A steel fuel line screws into this port on a petrol pump. The port stands on the side of a sheet steel cup. Datum: the outside of the cup's wall.

- Wall: 1.21 mm thick, with an 11.1 mm hole in a flat spot 14 mm across. The joint is brazed in a furnace, and the port must hold itself there.
- Line: 5/16 in tube with a 1/2-20 UNF inverted flare nut.
- The cone for the flare is a separate piece, put in from the mouth after threading. Its 11 mm foot sits 10 mm below the mouth, and its shank, 7.9 mm across and 4 mm long, goes on below that.
- A second spanner must be able to hold the port while the nut is tightened.
- 100 kPa without leaks; petrol and road salt; up to 120 °C.
- 30,000 a year.

The spanner asks for a hexagon, so the body is one, 15 mm across flats and 12 mm long. Its face bears on the flat spot. An 11 mm spigot goes through the wall and is swaged out to 13 mm inside, which holds the port for brazing.

The socket is 11.5 mm wide and 10 mm deep. The thread takes the first 8 mm, and the last 2 mm give the tap room to run out. Its flat floor carries the cone's foot, and an 8 mm bore through the spigot takes the shank with 0.05 mm a side for braze.

Hexagon, socket and spigot are cold formed in C10C steel, so only the thread is cut. The finish is yellow zinc.

The thin spot is outside the thread, where the flats leave (15 - 12.7)/2 = 1.15 mm. I keep the small hexagon, but it needs a tightening test.

The model, in CadQuery:

```python
"""Outlet fitting."""

import math

import cadquery as cq

SHEET = 1.21
SPIGOT_D, SWAGE_T = 11, 1  # the spigot is swaged over inside the cup before brazing
SWAGE_Z = -SHEET - SWAGE_T
HEX_AF, HEX_R, HEX_L, HEX_FACE_R, HEX_CHAMFER = 15, 8.7, 12, 7.2, 0.7
THREAD_D = 12.7
THREAD_L = 8
TAP_DRILL = 11.5
FLARE_Z = 2
SHANK_D = 8
FITTING = [(SPIGOT_D / 2, 0), (HEX_FACE_R, 0), (HEX_R, HEX_CHAMFER), (HEX_R, HEX_L - HEX_CHAMFER),
           (HEX_FACE_R, HEX_L), (TAP_DRILL / 2, HEX_L), (TAP_DRILL / 2, FLARE_Z), (SHANK_D / 2, FLARE_Z)]


def swaged_end(d, bore):
    """A port's spigot, from its bore round to the cup's wall."""
    return [(bore / 2, SWAGE_Z), (d / 2 + SWAGE_T, SWAGE_Z), (d / 2 + SWAGE_T, -SHEET), (d / 2, -SHEET)]


outline = swaged_end(SPIGOT_D, SHANK_D) + FITTING
turned = cq.Workplane("XZ").polyline(outline).close().revolve(360, (0, 0), (0, 1))

fitting = (
    cq.Workplane("XY")
    .polygon(6, HEX_AF / math.cos(math.pi / 6))
    .extrude(HEX_L, both=True)
    .intersect(turned)
    .faces("<Z")
    .edges(cq.selectors.RadiusNthSelector(-1))
    .fillet(0.6)
    .faces(">Z")
    .workplane(origin=(0, 0, HEX_L))
    .hole(THREAD_D, THREAD_L)
)

result = fitting
```
